This part carries a robot's drive wheel, so that the gearbox shaft transmits torque only. Datum: the outer face of a 10 mm steel arm, on the wheel's axis; distances run outward.

- The arm has a 50 mm H7 bore; the gearbox's pilot fills the inner 3 mm of it.
- Screws: four M6 into the arm and four M6 through it into the gearbox, alternating on a 70 mm circle. Their heads are 10 mm across and 6 mm high.
- Two 6005 bearings (25 x 47 x 12 mm), 6 mm apart, the first starting at 9 mm. A 47 x 1.75 mm circlip holds them.
- The axle's collar, 30 mm across, reaches back to 5 mm inside the arm.
- The wheel's rim turns round the part with a bore of 112 mm or more; its web begins at 45 mm.
- Load: 1,000 N radially at 30 mm, shock included.
- 300 a year, indoors.

The bearings must run true to the gearbox, so the part centres in the same bore: a 5 mm spigot, 50 mm across. It is turned from C45. Spigot, the flange's inner face, bearing bore and circlip groove are cut from bar in one chucking, which keeps the bearings true to the gearbox. A grooving tool turns the spigot and that face from behind the flange, before the part is cut off.

The 47 mm bore starts at a shoulder 9 mm out, and the circlip groove follows at 39 mm. A 40 mm throat clears the axle's collar by 5 mm all round.

The screw heads set the outside. They reach in to a radius of 30 mm, so the barrel is 58 mm across and leaves them 1 mm. They reach out to 40 mm, so the flange is 84 mm. All eight screws pass through this 8 mm flange, so the gearbox screws clamp housing, arm and gearbox together.

The length of 44 mm stops 1 mm short of the wheel's web. Stress is low: 1,000 N x 22 mm / 10,900 mm³ = 2 MPa where barrel meets flange.

The part in build123d (millimetres):

```python
"""Bearing housing. z = 0 is the face that lies on the arm."""

from build123d import *

X, Y, Z = Vector(1, 0, 0), Vector(0, 1, 0), Vector(0, 0, 1)
CUT = Mode.SUBTRACT
CLEAR = {3: 3.4, 4: 4.5, 5: 5.5, 6: 6.6, 8: 9, 10: 11}  # ISO 273 medium
PILOT_D = 50
FLANGE_PCD = 70
SPIGOT_L, FLANGE_D, FLANGE_T, BARREL_D, HOUSING_L, HOUSING_THROAT = 5, 84, 8, 58, 44, 40
BEARING_OD = 47
BEARING_W = 12
BEARING_AT = 9
SPACER_W = 6
RING_AT, RING_GROOVE_D, RING_GROOVE_W = BEARING_AT + 2 * BEARING_W + SPACER_W, 49.5, 1.85  # DIN 472 groove


def on(point, way):
    """A place with its z along way."""
    way = Vector(way)
    return Plane(Vector(point), x_dir=Y.cross(way) if abs(way.X) > 0.5 else X, z_dir=way).location


def rods(d, starts, way, length, mode=Mode.ADD):
    """Cylinders that run from each start along way."""
    with Locations([on(p, way) for p in starts]):
        Cylinder(d / 2, length, align=(Align.CENTER, Align.CENTER, Align.MIN), mode=mode)


def holes(d, starts, way, depth):
    rods(d, starts, way, depth, CUT)


def outline(*corners):
    """A polygon of corners (u, v) or (u, v, radius)."""
    with BuildSketch() as sketch:
        with BuildLine():
            Polyline([c[:2] for c in corners], close=True)
        make_face()
        for u, v, radius in (c for c in corners if len(c) == 3):
            fillet(sketch.vertices().sort_by_distance((u, v, 0))[0], radius)
    return sketch.sketch


def turned(profile, mode=Mode.ADD):
    """Revolves a closed profile of (diameter, z) about z."""
    revolve(Plane.XZ * outline(*[(d / 2, *rest) for d, *rest in profile]), Axis.Z, mode=mode)


def ring(bore, d, z0, z1, edge=0.0):
    """The profile of a sleeve with chamfered edges."""
    if not edge:
        return [(bore, z0), (d, z0), (d, z1), (bore, z1)]
    return [(bore + 2 * edge, z0), (d - 2 * edge, z0), (d, z0 + edge), (d, z1 - edge),
            (d - 2 * edge, z1), (bore + 2 * edge, z1), (bore, z1 - edge), (bore, z0 + edge)]


def bolt_circle(first, z):
    return [PolarLocations(FLANGE_PCD / 2, 4, first).local_locations[k].position + Z * z for k in range(4)]


HOUSING_SPIGOT = [(PILOT_D - 1.04, -SPIGOT_L), (PILOT_D - 0.04, 0.5 - SPIGOT_L), (PILOT_D - 0.04, 0), (FLANGE_D - 1, 0), (FLANGE_D, 0.5)]
HOUSING_BARREL = [(BARREL_D - 2, HOUSING_L), (BARREL_D, HOUSING_L - 1), (BARREL_D, FLANGE_T), (FLANGE_D - 1, FLANGE_T), (FLANGE_D, FLANGE_T - 0.5)]
HOUSING_BORE = [(BEARING_OD + 1.6, HOUSING_L), (BEARING_OD, HOUSING_L - 0.8), (BEARING_OD, BEARING_AT), (HOUSING_THROAT, BEARING_AT), (HOUSING_THROAT, -SPIGOT_L)]

with BuildPart() as housing:
    turned(HOUSING_SPIGOT + HOUSING_BARREL[::-1] + HOUSING_BORE)
    turned(ring(HOUSING_THROAT, RING_GROOVE_D, RING_AT, RING_AT + RING_GROOVE_W), CUT)
    holes(CLEAR[6], bolt_circle(0, 0) + bolt_circle(45, 0), Z, FLANGE_T)

result = housing.part
```
